We need 120 planet gears a year for the shoulder drives of a small robot, three to a drive.

Each runs between a steel sun with 12 teeth and a fixed nylon ring with 48 teeth, both module 1.25 with a 25° pressure angle, on a 18.75 mm radius about the sun. It turns on a fixed steel pin of 5 mm, which stands 10.5 mm out of the carrier's face. Between that face and the cover opposite there are 12.5 mm.

At the drive's peak of 17 N m, each mesh pushes with 151 N, so the pin feels 302 N. The arm turns at up to 60°/s, about 27 turns a minute of the planet on its pin. The drive is greased at assembly and not again. It should feel free of play, since the arm is long.

The tooth count follows from the neighbours: (48 - 12) / 2 = 18. A width of 11.8 mm leaves 0.7 mm of end play in the 12.5 mm room.

The gear is also its own bearing, so the material must slide on steel. Free-cutting brass does, and the pin's pressure is only about 302 N / (5 x 10 mm) = 6 MPa at a slow 27 turns a minute. A separate bush or needle bearing would take tooth wall and add a part. At the tooth root 151 N makes roughly 30 MPa, far below what brass bears.

The bore is reamed 0.03 mm over the pin, with a lead-in on one side for assembly. Teeth are cut 0.05 mm thin, no more, to keep the arm's play small.

The blank is turned and reamed in one chucking, then hobbed on its bore, so that teeth and bore run true to each other. Tumbling takes off the burrs.

CAD program (FreeCAD, mm):

```python
"""Planet."""

import math
import FreeCAD as App
import Part
from FreeCAD import Vector

LEAD = 0.5  # lead-in chamfers
MODULE = 1.25
PRESSURE = 25
PLANET_TEETH = 18
PLANET_BACKLASH = 0.05
PLANET_WIDE = 11.8
PLANET_PIN = 5
PLANET_PLAY = 0.03


def bore(d, mouth, floor, lead=LEAD):
    """A seat with a lead-in at its mouth."""
    seat = Part.makeCylinder(d / 2, mouth - lead - floor, Vector(0, 0, floor))
    return seat.fuse(Part.makeCone(d / 2, d / 2 + lead, lead, Vector(0, 0, mouth - lead)))


def gear(teeth, backlash, z0, z1, tip=1.0, root=1.25):
    """An involute spur gear about z with a tooth on +y."""
    pitch, angle = MODULE * teeth / 2, math.radians(PRESSURE)
    base, outer, inner = pitch * math.cos(angle), pitch + tip * MODULE, pitch - root * MODULE

    def involute(a):
        return math.tan(a) - a

    def half(r):
        return (math.pi * MODULE / 2 - backlash) / (2 * pitch) + involute(angle) - involute(math.acos(min(base / r, 1)))

    def point(r, a):
        return Vector(-r * math.sin(a), r * math.cos(a), z0)

    def flank(a, s, radii):
        curve = Part.BSplineCurve()
        curve.interpolate([point(r, a + s * half(r)) for r in radii])
        return curve.toShape()

    radii = [max(base, inner) + (outer - max(base, inner)) * k / 4 for k in range(5)]
    edges, step = [], 2 * math.pi / teeth
    for k in range(teeth):
        a = k * step
        if inner < base:
            edges.append(Part.LineSegment(point(inner, a - half(base)), point(base, a - half(base))).toShape())
        edges.append(flank(a, -1, radii))
        edges.append(Part.Arc(point(outer, a - half(outer)), point(outer, a), point(outer, a + half(outer))).toShape())
        edges.append(flank(a, 1, radii[::-1]))
        if inner < base:
            edges.append(Part.LineSegment(point(base, a + half(base)), point(inner, a + half(base))).toShape())
        edges.append(Part.Arc(point(inner, a + half(inner)), point(inner, a + step / 2), point(inner, a + step - half(inner))).toShape())
    return Part.Face(Part.Wire(edges)).extrude(Vector(0, 0, z1 - z0))


def make_planet():
    planet = gear(PLANET_TEETH, PLANET_BACKLASH, 0, PLANET_WIDE)
    return planet.cut(bore(PLANET_PIN + PLANET_PLAY, PLANET_WIDE, 0))


result = make_planet()
Part.show(result)
```
